In the roll axis of a robot's forearm, a motor pinion drives this wheel, which turns the input of a hollow 36:1 reducer while cables pass through the middle. The pinion has 28 teeth of module 2.5 and a pressure angle of 20°, each 0.15 mm thinner than nominal, 150 mm from the wheel's axis. The reducer's input ends in a Ø132 flange with six M8 threads on a 112 mm circle and a Ø85.96 spigot, 10 mm long. Measured from that flange, the case leaves 28 mm of depth, or 35 mm within Ø140, and Ø246 mm across. The wheel carries up to 97 N m, reversing, at up to 1,140 rpm in grease. Output must be free of noticeable play. Make 300 a year.

Centres of 150 mm and module 2.5 leave 120 teeth for the pair, so this wheel has 92. Its tips reach Ø235, which clears the case by more than 5 mm.

The load is small: 97 N m at a 115 mm radius is about 840 N on the teeth. Wear over years of short reversing moves matters more than strength, so I hob the teeth in 16MnCr5 and case-harden them. A width of 22 mm keeps the pressure low and stays 6 mm short of the case.

Each tooth is 0.15 mm thinner than nominal, like the pinion's, which leaves 0.3 mm of backlash. The reducer behind divides that play by 36, so the forearm hardly shows it.

The bore is Ø86 and fits the spigot, which makes the wheel run true; bore and both faces are ground after hardening. Hardening warps the teeth, which run at up to 14 m/s, so their flanks are then honed from the ground bore to ISO 1328 grade 6. Six plain holes take the M8 screws, whose heads stand 8 mm proud and stay 5 mm short of the case's deeper middle, and the web between bore and teeth stays solid, since it is simple to turn.

The part in CadQuery (millimetres):

```python
"""J4 centre gear."""

import math
import cadquery as cq

module, wheel, width = 2.5, 92, 22
bore = 96
BACKLASH = 0.15
CLEAR = 9  # M8
SIDES = (-1, 1)  # the two flanks of a tooth


def sin(degrees):
    return math.sin(math.radians(degrees))


def cos(degrees):
    return math.cos(math.radians(degrees))


def involute(a):
    return math.degrees(math.tan(a) - a)


def toothed(module, teeth):
    """The outline of a spur gear with 20 degree involute teeth, the first on x."""
    pitch = module * teeth / 2
    base, root, tip = pitch * cos(20), pitch - 1.25 * module, pitch + module
    radii = [root + (tip - root) * k / 4 for k in range(5)]
    halves = [
        90 / teeth - math.degrees(BACKLASH / 2 / pitch) + involute(math.radians(20)) - involute(math.acos(base / r))
        for r in radii
    ]

    def point(r, k, a):
        return (r * cos(360 * k / teeth + a), r * sin(360 * k / teeth + a))

    outline = cq.Workplane("XY").moveTo(*point(root, 0, -halves[0]))
    for k in range(teeth):
        left, right = ([point(r, k, side * a) for r, a in zip(radii, halves)] for side in SIDES)
        outline = (
            outline.spline(left[1:], includeCurrent=True)
            .threePointArc(point(tip, k, 0), right[-1])
            .spline(right[-2::-1], includeCurrent=True)
        )
        if k < teeth - 1:
            outline = outline.lineTo(*point(root, k + 1, -halves[0]))
    return outline.close()


gear = (
    toothed(module, wheel)
    .extrude(width)
    .faces(">Z")
    .workplane(origin=(0, 0, width))
    .hole(bore - 10)
    .faces(">Z")
    .workplane(origin=(0, 0, width))
    .polarArray((bore + 16) / 2, 0, 360, 6)
    .hole(CLEAR)
)

result = gear
```
